Top of a drone motor's rotor; it joins shaft, steel ring and propeller. Heights are from the arm's top face.
- Shaft: 6.03 mm press diameter from 14.7 to 18.7, with a collar below.
- Steel ring: 30 mm bore, 32.4 mm outside, top edge at 15.2, bonded on.
- Fourteen magnets inside the ring, each 19° of arc and 0.8 mm thick, tops at 14. They must sit evenly spaced.
- Stator: 14 mm radius, up to 14. Its windings rise to 15.6 within 12.8 mm radius and need cooling air.
- Propeller: a 13.6 mm plastic hub, clamped down at 19.2, must not slip at 0.40 N·m.
- Speed to 22,200 rpm; each rotor is balanced with putty.
- 4,000 a year.

At 22,200 rpm the cap has to be light and true, so it is turned from 7075-T6 and then milled.

A 29.96 mm spigot centres the steel ring, leaving 0.02 mm a side for glue. Its lower edge is cut into fourteen fingers, 1.5 mm high, which drop between the magnets and space them with 0.2° of play a side. The assembler needs no separate jig for that.

The roof is hollowed to height 16.2, which clears the windings by 0.6 mm and leaves room for putty in the outer corner. Six vents, each 46° wide, open the sloping shoulder for air. The bridges between them are about 2.9 mm wide below the vents' bevelled edges. Peak torque puts only 0.40/0.012/6 = 6 N on each.

The bore is 6 mm for the press fit. Six grooves, 0.3 mm deep, cross the propeller's seat so that the plastic hub beds into them.

CAD program (CadQuery, mm):

```python
"""Bell cap."""

import math

import cadquery as cq

BEARING_ID = 6
STATOR_Z = 7
STATOR_H = 7
POLES = 14
MAGNET_ARC = 19
GLUE = 0.02
BELL_D = 32.4
RING_TOP = 15.2
RING_WALL = 1.2  # carries the magnets' flux at 1.5 T
RING_ID = BELL_D - 2 * RING_WALL
CAP_UNDER, CAP_TOP, SEAT_Z = 16.2, 18.7, 19.2
CAP_HUB_Z, CAP_HUB_R, CAP_ROOM_R = 14.7, 4.8, 13.6
MAGNET_TOP, FINGER_H, FINGER_PLAY = STATOR_Z + STATOR_H, 1.5, 0.2  # fourteen fingers on the cap space the magnets, with so many degrees of play a side
VENTS, VENT_IN, VENT_OUT, VENT_ARC, VENT_BEVEL = 6, 11, 14.2, 46, 0.9
GROOVES, GROOVE_W, GROOVE_DEPTH, GROOVE_R = 6, 2, 0.3, 5  # grooves in the seat, into which the propeller's hub beds
HUB_D = 13.6


def polar(r, angle):
    """The point (x, y) at a radius and an angle in degrees."""
    a = math.radians(angle)
    return r * math.cos(a), r * math.sin(a)


CAP_OUTSIDE = [(HUB_D / 2, SEAT_Z), (HUB_D / 2 + 0.5, CAP_TOP), (VENT_IN, CAP_TOP), (BELL_D / 2, RING_TOP + 0.9), (BELL_D / 2, RING_TOP)]
FINGER_Z, SPIGOT_IN = MAGNET_TOP - FINGER_H, VENT_OUT
CAP_INSIDE = [(SPIGOT_IN, FINGER_Z), (SPIGOT_IN, CAP_HUB_Z), (BEARING_ID / 2 + 0.3, CAP_HUB_Z), (BEARING_ID / 2, CAP_HUB_Z + 0.3)]
SPIGOT_R = RING_ID / 2 - GLUE


def vent_outline(grow=0.0):
    """A vent, larger by grow all round."""
    inner, outer = VENT_IN - grow, VENT_OUT + grow
    a_in, a_out = (VENT_ARC / 2 + math.degrees(math.asin(grow / r)) for r in (inner, outer))
    return (
        cq.Sketch()
        .segment(polar(inner, -a_in), polar(outer, -a_out))
        .arc(polar(outer, -a_out), (outer, 0), polar(outer, a_out))
        .segment(polar(outer, a_out), polar(inner, a_in))
        .arc(polar(inner, a_in), (inner, 0), polar(inner, -a_in))
        .assemble()
        .vertices()
        .fillet(1.1 + grow)
    )


def magnet_seat():
    """The gap between two fingers."""
    inner, outer, near, far = VENT_OUT - 0.5, BELL_D / 2, -FINGER_PLAY, MAGNET_ARC + FINGER_PLAY
    flanks = [polar(r, a) for r, a in ((inner, near), (outer, near), (outer, far), (inner, far))]
    return cq.Workplane("XY").polyline(flanks).close().extrude(MAGNET_TOP)


vent = cq.Workplane("XY", origin=(0, 0, CAP_HUB_Z)).placeSketch(vent_outline()).extrude(SEAT_Z - CAP_HUB_Z)
bevel_h = VENT_BEVEL + 0.1
bevel = (
    cq.Workplane("XY", origin=(0, 0, CAP_TOP - VENT_BEVEL))
    .placeSketch(vent_outline(bevel_h))
    .extrude(2 * bevel_h)
    .faces("<Z")
    .edges()
    .chamfer(bevel_h)
)
seat = magnet_seat()

cap = (
    cq.Workplane("XZ")
    .polyline(CAP_OUTSIDE + [(SPIGOT_R, RING_TOP), (SPIGOT_R, FINGER_Z + 0.3), (SPIGOT_R - 0.3, FINGER_Z)] + CAP_INSIDE + [(BEARING_ID / 2, SEAT_Z)])
    .close()
    .revolve(360, (0, 0, 0), (0, 1, 0))
    .rotate((0, 0, 0), (0, 0, 1), 180 / VENTS)  # the seam lies between two vents
)
# room for the winding; the balancing putty goes into its outer corner
cap = cap.cut(cq.Workplane("XY").circle(CAP_ROOM_R).circle(CAP_HUB_R).extrude(CAP_UNDER))
for k in range(POLES):
    cap = cap.cut(seat.rotate((0, 0, 0), (0, 0, 1), k * 360 / POLES))
for k in range(VENTS):
    for tool in (vent, bevel):
        cap = cap.cut(tool.rotate((0, 0, 0), (0, 0, 1), k * 360 / VENTS), clean=False)
grooves = (
    cq.Workplane("XY", origin=(0, 0, SEAT_Z))
    .polarArray(GROOVE_R + HUB_D / 4, 0, 360, GROOVES)
    .slot2D(HUB_D / 2 + GROOVE_W, GROOVE_W)
    .extrude(-GROOVE_DEPTH)
)
cap = cap.cut(grooves, clean=False)

result = cap
```
